Rotor vibration at 97 Hz must not reach a drone's camera gimbal, which weighs 0.15 kg and hangs on four of these parts, two upright, which take nearly all the weight, and two lying across. Each joins two parallel plates whose facing sides are 7.7 mm apart; both plates are 1.4 to 1.5 mm thick and have a 6 mm hole on the common axis. The gimbal should swing below 25 Hz in every direction, sag less than 1 mm and survive swaying by 1.6 mm. There is room for 10.9 mm in diameter between the plates. Fitting is by hand, without tools or glue, in heat and frost, and 80,000 are needed a year.

Silicone stays soft in frost and heat. A solid plug of this length would be too stiff, so the part is a hollow bellows: two beads about 8.7 mm across with a wall of 0.6 mm.

In 45 Shore A silicone I estimate 0.8 N/mm along the axis and 0.4 across, still to be tested. Two upright and two lying give 2.4 N/mm vertically, so the gimbal swings at up to 20 Hz. The upright pair takes nearly all the weight and sags at most 1.5 N / 1.6 = 0.9 mm. Fore and aft, four times 0.4 give 16 Hz.

At each end a 7.1 mm shoulder bears on the inside of the plate and an 8.2 mm head on the outside, 1.55 mm beyond the plate's inner face. The head tapers to 5.6 mm, so it starts in the 6 mm hole, but only its first 0.3 mm enters freely. Alone it would show nothing beyond the 1.5 mm plate to hold, and pushing from behind folds the soft bellows. So each head ends in a hollow tail to pull by, 5.6 mm across and 10 mm long, of which 8.8 mm shows beyond the plate. The head's bore of 4.8 mm would leave the tail a wall of only 0.4 mm, so it narrows to 4 mm in the tail and in the head's last millimetre, which leaves 0.8 mm. The pull is still to be tried. The tail is snipped off afterwards, as there is no room for it beside the lying pair; that cut still takes a tool, which the brief does not want, so the lead engineer must decide whether to allow it.

It is pressed round a beaded pin. The bore is open at both ends, so air can blow the part off.

CAD program (FreeCAD, mm):

```python
"""Damper."""

import math
import FreeCAD as App
import Part
from FreeCAD import Vector

BAY_ROOF = 84.2
GIMBAL_ROTOR_T = 5
GIMBAL_STATOR_T = 3
GIMBAL_MOTOR_T = GIMBAL_ROTOR_T + GIMBAL_STATOR_T
CAST_WALL = 1.5
YAW_SEAT = 67
CARRIER_Z = YAW_SEAT + GIMBAL_MOTOR_T
DAMPER_D, DAMPER_NECK, DAMPER_WALL, DAMPER_LENGTH = 8.5, 6, 0.6, BAY_ROOF - CARRIER_Z - CAST_WALL
TAIL_LENGTH, TAIL_BORE = 10, 4  # to pull each head through its hole; snipped off afterwards


def outline(points, inset=0.0):
    """A closed wire through corners (r, z) or (r, z, radius), counterclockwise, drawn inset further in."""
    p, n = [Vector(q[0], 0, q[1]) for q in points], len(points)
    corners = []
    for k in range(n):
        a, b = (p[k] - p[k - 1]).normalize(), (p[(k + 1) % n] - p[k]).normalize()
        turn, middle = math.atan2(a.x * b.z - a.z * b.x, a.dot(b)), (a + b).normalize()
        at = p[k] + Vector(-middle.z, 0, middle.x) * (inset / math.cos(turn / 2))
        if len(points[k]) > 2:
            r = max(points[k][2] - math.copysign(inset, turn), 0.1)
            leg = r * abs(math.tan(turn / 2))
            crown = at + (b - a).normalize() * (r / math.cos(turn / 2) - r)
            corners.append((at - a * leg, crown, at + b * leg))
        else:
            corners.append((at, None, at))
    edges = []
    for (start, crown, end), following in zip(corners, corners[1:] + corners[:1]):
        if crown is not None:
            edges.append(Part.Arc(start, crown, end).toShape())
        if (end - following[0]).Length > 1e-6:
            edges.append(Part.LineSegment(end, following[0]).toShape())
    return Part.Wire(edges)


def spun(profile, inset=0.0):
    """A profile (radius, z) revolved about z."""
    return Part.Face(outline(profile, inset)).revolve(Vector(0, 0, 0), Vector(0, 0, 1), 360)


def damper_skin(inset, reach):
    """The two beads, and the necks so far beyond them."""
    neck = DAMPER_NECK / 2
    half = [(-inset, -reach), (neck, -reach), (neck, 0.35, 0.2), (DAMPER_D / 2 + 0.55, DAMPER_LENGTH / 4 + 0.15, 1)]
    return spun([*half, (neck - 0.15, DAMPER_LENGTH / 2, 0.3), *((r, DAMPER_LENGTH - z, *more) for r, z, *more in half[::-1])], inset)


def make_damper():
    """A thin bellows of two beads between the plates; a shoulder and a head at each end hold it in their holes, and the head's cone leads it in, drawn by a tail."""
    neck, end = DAMPER_NECK / 2, CAST_WALL + 0.05
    tip = end + 2.2  # where the head ends and its tail begins
    tail_end = tip + TAIL_LENGTH
    head = spun([(0, -tail_end), (neck - 0.2, -tail_end), (neck - 0.2, -tip), (neck + 1.1, -end - 0.4), (neck + 1.1, -end), (0, -end)])
    shoulder = Part.makeCylinder((DAMPER_NECK + 1.1) / 2, 0.7)
    ends = [head, shoulder]
    ends += [s.mirror(Vector(0, 0, DAMPER_LENGTH / 2), Vector(0, 0, 1)) for s in ends]
    body = damper_skin(0, end).fuse(ends).removeSplitter()
    # the wide bore stops 1 short of the head's tip; the narrow one runs right through
    wide = damper_skin(DAMPER_WALL, tip - 1 + DAMPER_WALL)
    narrow = Part.makeCylinder(TAIL_BORE / 2, DAMPER_LENGTH + 2 * (tail_end + 1), Vector(0, 0, -tail_end - 1))
    return body.cut(wide).cut(narrow).removeSplitter()


result = make_damper()
Part.show(result)
```
